Seal the front of the freezing cylinder against its removable dispensing door. Staff take the door off for cleaning and tighten it by hand, so the seal must work at low force and come out to be washed.

All diameters share the cylinder's axis. The cylinder's bore is 95 mm. A spigot of 94.6 mm on the door enters it. Round the bore lies a flat steel face, and in front of that a wall 1.5 mm thick with an opening of 114 mm. The door comes to rest on this wall, so exactly 1.5 mm remains for the seal.

It touches ice cream at about -6 °C and half a bar, then warm washing water. 200 a year, plus spares.

The door stops on the wall, so the wall and not the operator's hand sets the squeeze. A flat ring 2 mm thick is pressed to 1.5 mm, a quarter of its thickness, however hard the nuts are turned.

Rubber changes shape but hardly volume, so the ring needs room to spread. At 107 mm outside and 95 mm inside it has 3,810 mm³; the space between bore and opening holds 4,680 mm³. It is about 80 % full when shut, and the door still reaches its stop.

The inside matches the bore, which leaves no ledge for ice cream, and the spigot centres the ring during fitting. Food-grade silicone stays soft in the cold and stands the wash. The ring is laser-cut from sheet, so there is no mould to pay for, and its plain faces wipe clean.

The part in FreeCAD (millimetres):

```python
"""Door gasket."""

import FreeCAD as App
import Part
from FreeCAD import Vector

BORE = 95
GASKET_D, GASKET_T = 107, 2  # squeezed to the freezer wall's thickness, it has room to spread in the wall's opening

tube = Part.makeCylinder(GASKET_D / 2, GASKET_T)
tube = tube.cut(Part.makeCylinder(BORE / 2, GASKET_T))

result = tube
Part.show(result)
```
